Please design the oil cylinder for a racing car's shock absorber. All four wheels use the same one: 12,000 a year.

Measure down the shock from its upper ball, in mm.

- A cap screws on, M10 x 0.75, from 8.6 to 12.1. It ends at 13 and squeezes a rubber bladder, flange Ø9, on the body's top face. The bladder hangs inside to 12, Ø6.6.
- The piston is Ø6.8, at 22 to 24 when the car stands. It moves 3.4 up, and must be stopped after 2 down.
- The rod is Ø2.5, with two O-rings 2.5 x 1.5 around it.
- A snap-on guide closes the bottom at 32 and keeps the O-rings in. Its two hooks grip from outside at 28.8 and reach in to Ø7.1; its sleeve is Ø8 inside and reaches up to 27.5. Its spigot, Ø4.9, reaches up to 30.2 under the O-rings.
- The spring starts at 15: 11.2 inside, 13.4 outside, up to 9 N.

A bottomed shock pushes 22 N up through the guide. The tower leaves 7 around the axis.

One moulding in glass-filled nylon can hold cylinder, seal chamber and spring seat. The tool parts along the length, and a core from each end forms the bores. Only the cap's thread is cut afterwards.

The cylinder tapers from 7.3 at the top to 7.0 at its floor, so the core draws out and the piston runs with about 0.13 a side near its resting place. The floor is at 26, exactly 2 below the resting piston, and ends the downward stroke.

The seal chamber is 5.1 across. Two O-rings on the rod would measure 5.5, so each section is squeezed from 1.5 to 1.3. A ledge outside gives the guide's hooks 0.35 to catch.

A collar of 13 diameter carries the spring, and a cone below it centres the coil. The collar starts 0.3 below the cap, so the cap tightens on rubber. The thinnest wall, about 0.9, is in the thread's run-out.

CAD program (FreeCAD, mm):

```python
"""Shock body."""

import FreeCAD as App
import Part
from FreeCAD import Vector

PLAY = 0.2
CAP_END = 13
BODY_TOP = 8.6
BODY_THREAD = 12.1
BODY_FLOOR = 26
SEALS = (27, 30.2)
BODY_END = 32
GUIDE_FROM = 27.5
GUIDE_LEDGE = 28.8
ROD_BORE = 2.5 + PLAY
SPRING_FROM = 15


def spun(*profile):
    """The solid that a profile of (radius, z) sweeps about z."""
    points = [Vector(radius, 0, z) for radius, z in profile]
    face = Part.Face(Part.makePolygon(points + points[:1]))
    return face.revolve(Vector(0, 0, 0), Vector(0, 0, 1), 360)


body = spun((3.66, BODY_TOP), (4.6, BODY_TOP), (5, BODY_TOP + 0.4), (5, BODY_THREAD), (4.5, BODY_THREAD), (4.5, CAP_END + 0.3), (6.5, CAP_END + 0.3), (6.5, SPRING_FROM), (5.4, SPRING_FROM), (4.8, SPRING_FROM + 1.5),
            (4.8, GUIDE_FROM - 0.2), (3.5, GUIDE_FROM - 0.2), (3.5, GUIDE_LEDGE), (3.9, GUIDE_LEDGE), (3.9, BODY_END - 0.8), (3.5, BODY_END), (2.55, BODY_END),
            (2.55, SEALS[0]), (ROD_BORE / 2, SEALS[0]), (ROD_BORE / 2, BODY_FLOOR), (3.5, BODY_FLOOR))

result = body
Part.show(result)
```
